Please do the small anchor for the belt tensioner on our tote conveyor. There is one on the outside of each side wall, so 400 a year.

Use the idler roller's mid position as zero, with heights off the wall's outer face. The idler's bearing housing slides on the wall, 7.5 mm either way. It is 14 mm thick, and its front edge is 31 mm ahead of zero. An M6 x 55 hexagon screw, held by your part, pushes that edge rearward at half the housing's thickness; a locknut on the screw tightens against your part's front. The wall has two M5 threads, 62 mm ahead of zero, 14 above and 14 below the roller's axis, for M5 x 20 cap screws.

Belt tension pushes back on the screw with up to 500 N. It is set at assembly and after a belt change. Dry, indoors.

The jack screw must push on the housing's mid-thickness, 7 mm off the wall, so the block is 14 mm thick like the housing and its M6 thread runs through the middle. Along the screw the block is 16 mm long. That gives more than two and a half diameters of thread in aluminium, and leaves 23 mm to the housing for 7.5 mm of travel.

It is 44 mm tall, so the two M5 fixing screws stand 14 mm above and below the jack with 8 mm of metal between holes. The thrust acts 7 mm off the wall and tries to tip the block over its front edge: 500 x 7/8 = 438 N, or 219 N a screw, which an M5 takes easily.

6061 bar is milled to a plain block with 2 mm corner radii, drilled 5.5 mm for the fixings and tapped in a jig. The same block fits either side.

CAD program (OpenSCAD, mm):

```openscad
// Jack block.
//
// The origin lies on the wall's outer face, midway between the fixing screws and 62 mm ahead of the idler's mid position.
// x points rearward along the jack screw, y runs along the block's height, and z points off the wall.

$fn = 96;

eps = 0.01;

CLEAR_5 = 5.5;  // M5, ISO 273, medium

JACK = [16, 44, 14];
JACK_SCREWS = [[0, 14], [0, -14]];

w = JACK[0];
h = JACK[1];
t = JACK[2];

module rounded(w, h, r) {
    offset(r)
        square([w - 2 * r, h - 2 * r], center = true);
}

difference() {
    linear_extrude(t)
        rounded(w, h, 2);

    for (p = JACK_SCREWS)
        translate([p[0], p[1], -eps])
            cylinder(d = CLEAR_5, h = t + 2 * eps);

    translate([0, 0, t / 2])
        rotate([0, 90, 0])
            cylinder(d = 6, h = w + 2 * eps, center = true);
}
```
